A quadcopter's compass has to stand clear of its power leads. Design the post that carries it, in a dome with the satellite receiver.

Origin: centre of the seat on the body, z up, y aft; all in mm. The body's skin is 1.3 thick there. It has a 10 mm hole in the middle, 2.3 mm holes at y ±7.7 for 2 mm screws that come up from inside and reach z 6.7, and a 2 mm hole at (5.7, 6).

The dome's socket is 9.7 × 12.3 with rounded corners, the longer side along y, and its ceiling is at z 33.3, with a 6.4 × 9 hole for the lead. At the back of the socket hangs a lug 2.4 wide and 1.5 high that reaches in to y 4.6. The dome's rim is at z 36.2. Glue holds the dome on the post.

A lead with a 6.8 × 2.3 plug must pass through. Post and dome may fit only one way round. If the craft tips over, 6 N can push sideways on the rim. 50,000 a year.

It is a hollow ABS moulding: a block of 15 × 22 mm at the foot, then a slimmer post of 10.4 × 13 mm. Post and socket taper by 1°. The post's tip is 9.6 × 12.2 mm, which leaves the glue 0.05 mm a side.

Tipping over sets the check. From the dome's rim to the post's root is 25.6 mm, so 6 N gives 154 N·mm. With its rounded corners and walls of 1.3 mm, the post has a section modulus of about 130 mm³ in the weaker direction, so the stress is about 1.2 MPa. The wide foot helps the screws: 6 N × 36.2 mm over 7.5 mm is 29 N, shared by two.

The screws come from inside the body and bite into two bosses in the block, out of sight. A 1.8 mm pin beside them drops into the body's offset hole, and a notch in the rim takes the dome's lug. Together they fix the compass's heading.

The bore runs straight through and passes the plug. One core forms it.

CAD program (FreeCAD, mm):

```python
"""Mast. Heights count from the ground: the seat on the body, z 0 in the brief, is at z 152.4 here."""

import math
import FreeCAD as App
import Part
from FreeCAD import Vector

WALL = 1.3
DRAFT = 1
BOSS_DRAFT = 0.6
PLAY = 0.1
LEAD_IN = 0.3
PILOT_D = 1.6
BOSS_D = 4.1
MAST_FOOT_Z = 152.4
MAST_BLOCK = (15, 22)
MAST_BLOCK_Z = 163
MAST_POST = (10.4, 13)
MAST_TOP_Z = 185.7
MAST_BORE = (6.4, 9)  # the hole in the ceiling of the dome's socket; the post's own bore is wider
MAST_SCREW_Y = 7.7
MAST_PIN, MAST_PIN_D, MAST_KEY = (5.7, 6), 1.8, (2.4, 1.5)  # pin and key let mast and dome fit one way round
MAST_SCREWS = [(0, MAST_SCREW_Y), (0, -MAST_SCREW_Y)]


def slope(angle):
    return math.tan(math.radians(angle))


def turned(*profile):
    """A solid of revolution about z through (diameter, z) corners."""
    points = [Vector(d / 2, 0, z) for d, z in profile]
    face = Part.Face(Part.makePolygon(points + points[:1]))
    return face.revolve(Vector(0, 0, 0), Vector(0, 0, 1), 360)


def bore(d, mouth_z, end_z, draft=0.0):
    """A hole with a lead-in at its mouth, d across half-way down."""
    way, more = math.copysign(LEAD_IN, end_z - mouth_z), slope(draft) * abs(end_z - mouth_z)
    return turned((0, mouth_z - way), (d + more + 4 * LEAD_IN, mouth_z - way), (d + more, mouth_z + way), (d - more, end_z), (0, end_z))


def pilot(mouth_z, end_z, d=PILOT_D):
    """The cored hole that a screw forms its thread in."""
    return bore(d, mouth_z, end_z, BOSS_DRAFT)


def plinth(width, depth, z0, z1, draft=DRAFT, corner=0.0):
    """A block about the z axis, width x depth at z0, that narrows by its draft toward z1 (or widens, if the draft is negative)."""
    def outline(z):
        less = slope(draft) * abs(z - z0)
        x, y = width / 2 - less, depth / 2 - less
        signs = [(1, 1), (-1, 1), (-1, -1), (1, -1)]
        if not corner:
            points = [Vector(i * x, j * y, z) for i, j in signs]
            return Part.makePolygon(points + points[:1])
        r = corner - less
        arcs = [
            Part.makeCircle(r, Vector(i * (x - r), j * (y - r), z), Vector(0, 0, 1), 90 * n, 90 * n + 90)
            for n, (i, j) in enumerate(signs)
        ]
        edges = []
        for n, arc in enumerate(arcs):
            edges += [Part.makeLine(arcs[n - 1].Vertexes[-1].Point, arc.Vertexes[0].Point), arc]
        return Part.Wire(edges)
    return Part.makeLoft([outline(z0), outline(z1)], True, True)


def at(places, shape):
    return [shape.translated(Vector(x, y, 0)) for x, y in places]


def mast_key(more=0.0):
    """The lug in the dome's socket; grown by more, its notch in the back of the mast's rim."""
    (width, height), back = MAST_KEY, MAST_POST[1] / 2
    front = MAST_BORE[1] / 2 + 0.1 - 3 * more
    return Part.makeBox(width + 2 * more, back - front, height + 2 * more, Vector(-width / 2 - more, front, MAST_TOP_Z - height - more))


pin_z = MAST_FOOT_Z - WALL
block = plinth(*MAST_BLOCK, MAST_FOOT_Z, MAST_BLOCK_Z, DRAFT, 1.6)
post = plinth(*MAST_POST, MAST_BLOCK_Z, MAST_TOP_Z, DRAFT, 3)
post = post.makeChamfer(LEAD_IN, [e for e in post.Edges if e.CenterOfMass.z > MAST_TOP_Z - 0.01])
# two ears on the block's shoulder
ears = at([(hand * (MAST_BLOCK[0] / 2 - 0.95), 0) for hand in (1, -1)], plinth(1.4, MAST_BLOCK[1] - 5, MAST_BLOCK_Z, MAST_BLOCK_Z + 0.8))
mast = block.fuse([post, *ears]).removeSplitter()

hollow = plinth(MAST_BLOCK[0] - 2 * WALL, MAST_BLOCK[1] - 2 * WALL, MAST_FOOT_Z, MAST_BLOCK_Z - WALL, DRAFT, 0.6)
boss = plinth(BOSS_D, BOSS_D + 2, MAST_FOOT_Z, MAST_BLOCK_Z, -BOSS_DRAFT, 1.9)
hollow = hollow.cut(at([(0, hand * (MAST_SCREW_Y + 1)) for hand in (1, -1)], boss))
hollow = hollow.fuse(plinth(MAST_POST[0] - 2 * WALL, MAST_POST[1] - 2 * WALL, MAST_BLOCK_Z - WALL, MAST_TOP_Z, DRAFT, 1.8)).removeSplitter()
mast = mast.cut(hollow)

pin = turned((0, pin_z), (MAST_PIN_D - 2 * LEAD_IN, pin_z), (MAST_PIN_D, pin_z + LEAD_IN), (MAST_PIN_D + 0.25, MAST_BLOCK_Z - 1), (0, MAST_BLOCK_Z - 1))
mast = mast.fuse(at([MAST_PIN], pin)).removeSplitter()
mast = mast.cut([*at(MAST_SCREWS, pilot(MAST_FOOT_Z, MAST_BLOCK_Z - 2)), mast_key(PLAY)])

result = mast.removeSplitter()
Part.show(result)
```
